The outer bearing of a rover's rocker shaft needs a housing on the side of the frame. Distances are outward from the frame plate's machined face.

- The bearing is 30 x 55 x 13 mm and lies from -2 to 11 mm. The plate stops it inward, and the housing must stop it outward.
- The plate has a recess 62 mm wide and 2.1 mm deep, and six M4 threads on a 35 mm radius.
- The housing goes on from outside, through an 85 mm opening in a sheet wall. A foam ring of 80 mm bore seals round it.
- A barrel of 49 mm diameter turns with the shaft and begins at 12 mm. Dust should find it hard to get past.
- The load is 0.9 kN across the shaft and 0.3 kN outward along it.
- Two a year.

Every face that matters is round and shares one axis, so I turn the boss from 6061-T6 tube. Pilot, flange face and bearing seat are cut in one chucking, which keeps the bearing square to the plate.

The pilot is 61.95 mm wide and 2 mm long, 0.1 mm short of the recess's floor, so the flange seats first. The flange is 80 mm in diameter to fill the foam ring. It is 12 mm thick and surrounds nearly the whole bearing, so the seat has metal behind it. Six counterbores sink the screw heads.

Beyond the bearing the bore narrows to 51 mm, and that shoulder takes the outward thrust. The boss runs on to 19 mm as a 60 mm collar. It overlaps the turning barrel by 7 mm with a 1 mm gap all round, which makes a long, narrow path for dust.

CAD program (OpenSCAD, mm):

```openscad
// Pivot boss. Screwed on from outside; it shuts its bearing in against the pivot plate.
//
// z runs outward from the pilot's inner end, so the plate's machined face is z = 2.
// BOSS_END and the names that end in _AT are distances from the rover's middle plane.

$fn = 180;

CLEAR_M4 = 4.5;  // clearance hole
EDGE = 0.5;  // lead-in chamfers
GRIP = 0.025;
BAR = 20;
RAIL_Y = 80;
RAIL_OUT = RAIL_Y + BAR / 2;
OUTRIGGER = 158;
PIVOT_PLATE_T = 6;
PIVOT_PLATE_AT = RAIL_OUT + OUTRIGGER;
SPOT_FACE = 1;
PIVOT_BEARING = [30, 55, 13];  // 6006
BOSS_FLANGE_AT = PIVOT_PLATE_AT + PIVOT_PLATE_T - SPOT_FACE;
BOSS_D = 62;
BOSS_PILOT_L = 2;
BOSS_SHOULDER_D = 51;
BOSS_AT = BOSS_FLANGE_AT - BOSS_PILOT_L;
BOSS_FLANGE_D = 80;
BOSS_FLANGE_T = 12;
BOSS_STEP_D = 60;
BOSS_END = 272;
BOSS_SCREWS = 6;
BOSS_SCREW_R = 35;
BOSS_COUNTERBORE = [8, 4.5];  // diameter, depth

eps = 0.01;

seat = PIVOT_BEARING[1] - GRIP;
width = PIVOT_BEARING[2];
face = BOSS_PILOT_L + BOSS_FLANGE_T;
end = BOSS_END - BOSS_AT;
pilot = BOSS_D - 0.05;

// Half section of the turned piece: x is the radius, y runs along z.
module section() {
    polygon([
        // outside, from the pilot's inner end outward
        [pilot / 2 - EDGE, 0],
        [pilot / 2, EDGE],
        [pilot / 2, BOSS_PILOT_L],
        [BOSS_FLANGE_D / 2 - EDGE, BOSS_PILOT_L],
        [BOSS_FLANGE_D / 2, BOSS_PILOT_L + EDGE],
        [BOSS_FLANGE_D / 2, face - EDGE],
        [BOSS_FLANGE_D / 2 - EDGE, face],
        [BOSS_STEP_D / 2, face],
        [BOSS_STEP_D / 2, end - EDGE],
        [BOSS_STEP_D / 2 - EDGE, end],
        // inside, back down through the shoulder and the bearing seat
        [BOSS_SHOULDER_D / 2 + EDGE, end],
        [BOSS_SHOULDER_D / 2, end - EDGE],
        [BOSS_SHOULDER_D / 2, width],
        [seat / 2, width],
        [seat / 2, EDGE],
        [seat / 2 + EDGE, 0]
    ]);
}

// Counterbored screw hole, down from z = 0.
module screw_hole() {
    translate([0, 0, -face - eps])
        cylinder(d = CLEAR_M4, h = face + 2 * eps);
    translate([0, 0, -BOSS_COUNTERBORE[1]])
        cylinder(d = BOSS_COUNTERBORE[0], h = BOSS_COUNTERBORE[1] + eps);
}

difference() {
    rotate_extrude() section();
    for (k = [0 : BOSS_SCREWS - 1])
        rotate([0, 0, 360 / BOSS_SCREWS * k])
            translate([BOSS_SCREW_R, 0, face])
                screw_hole();
}
```
